An outer-rotor motor in a hip drive needs a part that joins its magnet ring to the gear shaft. Heights are from the top face of the shaft's upper bearing.

- Magnet ring: 65.2 mm bore, 68 outside, 50 g, upper end at +0.8. It is bonded on.
- Shaft: ground 5.00 mm bore from -8.3 to -1.7, opening to 5.6 above. Its end, at +1.6, has a slot 5.8 mm wide and 1.8 deep. An M2 thread lies from -16.2 to -11.3, for a screw 16 long.
- The bearing's inner ring, 8 to 9.2 mm across, must be clamped.
- An encoder magnet, 6 x 2 mm, sits on the axis with its top at +4.9. A board lies at +5.5.
- Below, the winding reaches -1.7 within 29 mm of the axis, and a bearing cover, with a 10.8 mm hole for the shaft's end, reaches +0.8 within 7.5.
- 0.85 N m, 1,130 rpm, low inertia, and the ring must run true in a narrow air gap.

The air gap depends on how true the magnet ring runs to the shaft. So the stub that enters the shaft and the rim that enters the ring are turned in one holding.

The stub is 5.02 mm, a press fit of 0.02. A tang milled to 5.77 mm drops into the shaft's slot and carries the torque if the press fit slips. The tang's ends reach 4.5 mm from the axis, beyond the shaft, and clamp the bearing's inner ring. The press fit grips with about 150 MPa over 5.9 mm, so at a friction of 0.1 it takes some 1.4 kN to slide, and the M2 screw gives only about 0.6 kN. So the hub is first pressed home on the ring, with the shaft standing on its gear's lower face so that no ball takes the force, and the screw then keeps it there. The screw's head lies in a bore under the encoder magnet's pocket.

The web is 1.2 mm thick, and six 15 mm windows leave spokes 5 mm wide. The windows take out about 3.6 g. I choose 7075 because the screw's passage leaves only 1.4 mm of wall in the stub.

The part in build123d (millimetres):

```python
"""Rotor hub. z points up, and the brief's datum, the bearing's top face, is at z = 31.7 (HUB_Z)."""

import math
from functools import cache
from build123d import *

DRUM_LENGTH = 42
UPPER_BALL = (8, 12, 3.5)
FACE = 7
FAST_Z = 20.9
UPPER_BALL_Z = FAST_Z + FACE + 0.3
SHOULDER_R = 4.5
STUB_D, STUB_Z, STUB_PRESS, STUB_NECK, DRIVE_SLOT = 5, 23.8, 0.02, 5.4, 5.8  # the rotor hub's stub is pressed into the shaft, and its tang lies in a slot of the shaft's end
HUB_SCREW = (2, 16)
HUB_SCREW_Z = 32.5
BOND = 0.02  # a side, in a round seat that is bonded with retaining compound
ROTOR, ROTOR_Z = (61.8, 65.2, 68, 14), 18.5  # over the magnets, iron inside and outside, length
HUB_Z = UPPER_BALL_Z + UPPER_BALL[2]
MAGNET, MAGNET_Z = (6, 2), 34.6
HUB_WINDOWS, HUB_WINDOW_D, HUB_WINDOW_R = 6, 15, 20
CAP_HEADS = {2: (3.8, 2, 1.5), 2.5: (4.5, 2.5, 2), 3: (5.5, 3, 2.5), 5: (8.5, 5, 4)}  # ISO 4762
ON_FLOOR = (Align.CENTER, Align.CENTER, Align.MIN)


def sin(angle):
    return math.sin(math.radians(angle))


def cos(angle):
    return math.cos(math.radians(angle))


def polar(radius, angle):
    return radius * cos(angle), radius * sin(angle)


def ring_of(radius, count, first=0):
    return [polar(radius, first + 360 * k / count) for k in range(count)]


def broken(points):
    """An outline's corners (a, b) or (a, b, break): a positive break is a chamfer, a negative one a radius. Gives (point, middle of the arc that leads to it, or None)."""
    out = []
    for before, here, after in zip([points[-1], *points], points, [*points[1:], points[0]]):
        corner, size = Vector(here[:2]), here[2] if len(here) > 2 else 0
        back, on = ((Vector(p[:2]) - corner).normalized() for p in (before, after))
        if size > 0:
            out += [(corner + back * size, None), (corner + on * size, None)]
        elif size < 0:
            half = back.get_angle(on) / 2
            reach = -size * cos(half) / sin(half)
            out += [(corner + back * reach, None), (corner + on * reach, corner - (back + on).normalized() * size * (1 / sin(half) - 1))]
        else:
            out.append((corner, None))
    return out


def outline(points):
    """The face inside such an outline."""
    row = broken(points)
    edges = [Edge.make_three_point_arc(a, middle, b) if middle else Edge.make_line(a, b) for (a, _), (b, middle) in zip([row[-1], *row], row) if (b - a).length > 1e-6]
    face = Face(Wire(edges))
    return face if face.normal_at().Z > 0 else -face


def turned(section):
    """A round body from its half section (r, z)."""
    with BuildPart() as body:
        with BuildSketch(Plane.XZ):
            add(outline(section))
        revolve(axis=Axis.Z)
    return body.part


ROTOR_TOP, WEB_Z, HUB_WEB = ROTOR_Z + ROTOR[3], HUB_Z + 1.8, 1.2
RIM_Z = ROTOR_TOP - 2
STUB_R, DRIVE_TANG, HUB_HEAD_BORE = (STUB_D + STUB_PRESS) / 2, DRIVE_SLOT - 0.03, CAP_HEADS[HUB_SCREW[0]][0] + 0.2
ROTOR_HUB_OUT = [(ROTOR[1] / 2 - BOND, RIM_Z, 0.3), (ROTOR[1] / 2 - BOND, ROTOR_TOP), (ROTOR[2] / 2, ROTOR_TOP), (ROTOR[2] / 2, WEB_Z + HUB_WEB, 0.8), (4.5, WEB_Z + HUB_WEB), (4.5, MAGNET_Z + MAGNET[1], 0.3)]
ROTOR_HUB_UNDER = [(STUB_R, STUB_Z, 0.3), (STUB_R, RIM_Z), (STUB_NECK / 2, RIM_Z), (STUB_NECK / 2, HUB_Z), (SHOULDER_R, HUB_Z), (SHOULDER_R, WEB_Z), (ROTOR[1] / 2 - 1.2, WEB_Z), (ROTOR[1] / 2 - 1.2, RIM_Z)]
ROTOR_HUB_IN = [(HUB_SCREW[0] / 2 + 0.1, STUB_Z), (HUB_SCREW[0] / 2 + 0.1, HUB_SCREW_Z), (HUB_HEAD_BORE / 2, HUB_SCREW_Z), (HUB_HEAD_BORE / 2, MAGNET_Z), (MAGNET[0] / 2 + 0.025, MAGNET_Z), (MAGNET[0] / 2 + 0.025, MAGNET_Z + MAGNET[1], 0.3)]


@cache
def make_rotor_hub():
    blank = turned(ROTOR_HUB_UNDER + ROTOR_HUB_OUT + ROTOR_HUB_IN[::-1])
    with BuildPart() as hub:
        add(blank)
        with Locations(*ring_of(HUB_WINDOW_R, HUB_WINDOWS)):
            Cylinder(HUB_WINDOW_D / 2, DRUM_LENGTH, align=ON_FLOOR, mode=Mode.SUBTRACT)
        with Locations(*[(0, side * (DRIVE_TANG / 2 + 1), HUB_Z) for side in (-1, 1)]):  # the tang's flats
            Box(2 * SHOULDER_R, 2, WEB_Z - HUB_Z, align=ON_FLOOR, mode=Mode.SUBTRACT)
    return hub.part


result = make_rotor_hub()
```
